The upper front of a laboratory cabinet's steel door needs a cover that frames its touch display. Taking the door's top edge and centreline as datum, the display is a box 124 x 86 mm, centred 103 mm below the edge, and its front stands 14.1 mm out from the door's face. It must come out backward through the door. A thin stainless trim plate is taped over the cover's front; it ends 14 mm inside the cover's outline and must lie flat. The door's face is flat to 355 mm each side, a hinge begins at 358 mm, and the handle starts 285 mm below the edge. The cover is wiped with ethanol and touched daily. The door gets warm at most, and 600 covers are made a year.

A shallow shell 680 mm wide at 600 a year doesn't justify a large injection mould, so I thermoform ABS over a simple form, with a 2 mm wall and 3° of draft.

The front stands 14 mm off the door, level with the display once the tape is added. The front edge is rounded to 8 mm. With the draft, that curve ends about 11 mm inside the outline, so the trim plate lies wholly on flat plastic.

The shell is formed 58 mm deep. Three walls are then routed back to the door's face, where their edges are glued. The top wall stays long and reaches 44 mm back over the door's top edge, which covers the joint from above.

The window is 132 x 94 mm, 4 mm clear along each side of the display; the trim plate hides that gap. The sides slope in to 516 mm at the lower corners, and the bottom edge is bowed.

The part in FreeCAD (millimetres):

```python
"""Fascia.

x = 0 is the door's centreline. y points up, with the door's top edge at y = 843.2.
z points forward from the rear edge of the top wall, with the door's face at z = 44.
"""

import math

import FreeCAD as App
import Part
from FreeCAD import Vector

WIDTH = 800
FORMED_WALL, FORMED_DRAFT = 2, 3
DOOR_TOP = 843.2
DOOR_FRONT = -76
FASCIA_TOP, FASCIA_HALF, FASCIA_CORNER, FASCIA_LOW = 850, 340, (258, 662), 638
FASCIA_BACK = -32
FASCIA_FRONT = -90
SCREEN_W, SCREEN_H, SCREEN_Z, SCREEN_RIM = 110, 72, 740, 7
DISPLAY_W = SCREEN_W + 2 * SCREEN_RIM
DISPLAY_H = SCREEN_H + 2 * SCREEN_RIM
FASCIA_WINDOW = (DISPLAY_W + 8, DISPLAY_H + 8, 10)


def fascia_face(inset=0, height=0):
    """The fascia's outline, with rounded corners, drawn inset at a height."""
    x, z = FASCIA_CORNER
    radius = 12
    corner = Vector(x, z, 0)
    along = Vector(FASCIA_HALF - x, FASCIA_TOP - z, 0).normalize()
    side = Vector(along.y, -along.x, 0)
    up = Vector(0, 1, 0)

    # The low edge is an arc through both lower corners
    sagitta = z - FASCIA_LOW
    low_radius = (x**2 + sagitta**2) / (2 * sagitta)
    low_centre = Vector(0, FASCIA_LOW + low_radius, 0)

    # Centres of the corner roundings on the right
    start = corner - side * radius
    q = start - low_centre
    b = q.dot(along)
    t = -b - math.sqrt(b**2 - q.dot(q) + (low_radius - radius) ** 2)
    lower = start + along * t
    upper = Vector(FASCIA_HALF - radius * (1 - side.y) / side.x, FASCIA_TOP - radius, 0)
    down = (lower - low_centre).normalize()

    r = radius - inset
    right = [
        lower + down * r,
        lower + (down + side).normalize() * r,
        lower + side * r,
        upper + side * r,
        upper + (side + up).normalize() * r,
        upper + up * r,
    ]
    right = [Vector(p.x, p.y, height) for p in right]
    left = [Vector(-p.x, p.y, height) for p in right]
    low = Vector(0, FASCIA_LOW + inset, height)
    curves = [
        Part.Arc(left[0], low, right[0]),
        Part.Arc(right[0], right[1], right[2]),
        Part.LineSegment(right[2], right[3]),
        Part.Arc(right[3], right[4], right[5]),
        Part.LineSegment(right[5], left[5]),
        Part.Arc(left[5], left[4], left[3]),
        Part.LineSegment(left[3], left[2]),
        Part.Arc(left[2], left[1], left[0]),
    ]
    return Part.Wire([c.toShape() for c in curves])


def fascia_form(wall=0):
    """The drafted form, or the hollow that leaves a wall inside it."""
    draft = math.radians(FORMED_DRAFT)
    height = FASCIA_BACK - FASCIA_FRONT - wall
    inset = wall / math.cos(draft)
    top_inset = inset + height * math.tan(draft)
    form = Part.makeLoft([fascia_face(inset), fascia_face(top_inset, height)], True, True)
    rim = [e for e in form.Edges if e.CenterOfMass.z > height - 0.01]
    return form.makeFillet(8 - wall, rim)


fascia = fascia_form().cut(fascia_form(FORMED_WALL))

# only a lip reaches over the door
door = Part.makeBox(WIDTH, 2 * DOOR_TOP, FASCIA_BACK - DOOR_FRONT, Vector(-WIDTH / 2, -DOOR_TOP, 0))
fascia = fascia.cut(door)

w, h, r = FASCIA_WINDOW
window = Part.makeBox(w, h, 100, Vector(-w / 2, SCREEN_Z - h / 2, 0))
window = window.makeFillet(r, [e for e in window.Edges if abs(e.CenterOfMass.z - 50) < 0.01])
fascia = fascia.cut(window)

result = fascia
Part.show(result)
```
